The planting head of our hoop setter moves up and down between two posts. On each post's inner face I need the track that guides it.

Heights are above the furrow floor. The post is 50.8 mm wide fore and aft, and ends under a top beam at 1,234. Plates bolted flat on its front and rear reach inward past its inner face. Two guide rollers, 44 mm in diameter and 20 mm wide, take fore-and-aft loads of about 310 N each. With the head up they are centred at 930 and 1,150. Their ends run 3.7 mm from the post's face. A third roller, 47 mm in diameter and 25 mm wide, pushes toward the post with up to 2,700 N, and is centred at 880. The head travels 250 mm down from there.

The head's upright member passes 52.9 mm from the post's face and must not touch. Mud falls in, and it has to fall out again. Two a machine, 120 a year.

Rollers loaded in two directions need three running faces, and a steel channel gives all three in one sawn length. I take a 50.8 x 50.8 mm S235 section with a 3.175 mm wall, welded to the post by its back.

Inside, the flanges are 44.45 mm apart, so the 44 mm rollers run with 0.45 mm of play in all. A folded or rolled channel has a radius of about 3 mm in its inside corners, and rollers that run 0.5 mm from the web with edges chamfered by only 0.5 mm would jam on it. I therefore ask the rollers' designer for a 4 mm chamfer on the edge next to the web, before any are made. It clears a radius of up to 4 mm, and leaves 15.5 mm of each roller's width to carry its 310 N. The third roller runs on the web, which lies flat on the post, so its 2,700 N passes straight into the post. The section is as wide as the post, which lets both edges be welded: its outside corners, rounded by 6.2 mm, leave a groove there. These welds must be ground flush, because the bolted plates lie across them. Its flanges stop 2.1 mm short of the passing member.

The channel starts at 610 mm. At the bottom of the stroke the third roller is centred at 630, so it still has 20 mm of web below it. At the top the channel runs up to the beam and can be welded there too. The lower end is open, so mud drops out.

The part in OpenSCAD (millimetres):

```openscad
// Guide channel. Its back lies on y = 0, and its foot on z = 0, which is 610 above the furrow floor; the head's rollers run between its flanges.

$fn = 96;
eps = 0.01;

GANTRY_TOP = 1285;
TOP_BEAM_H = 50.8;
POST_TOP = GANTRY_TOP - TOP_BEAM_H;
CHANNEL = 50.8;
CHANNEL_WALL = 3.175;
CHANNEL_R = 3;  // in the inside corners; the rollers need the 4 mm chamfer asked for to clear it
CHANNEL_FOOT = 610;

// A rectangle from y = back to y = front, centred on x = 0, with its back corners rounded.
module outline(width, back, front, r) {
    hull() {
        for (x = [-1, 1] * (width / 2 - r))
            translate([x, back + r])
                circle(r);
        translate([-width / 2, back + r])
            square([width, front - back - r]);
    }
}

module section() {
    difference() {
        outline(CHANNEL, 0, CHANNEL, CHANNEL_R + CHANNEL_WALL);
        outline(CHANNEL - 2 * CHANNEL_WALL, CHANNEL_WALL, CHANNEL + eps, CHANNEL_R);
    }
}

linear_extrude(POST_TOP - CHANNEL_FOOT)
    section();
```
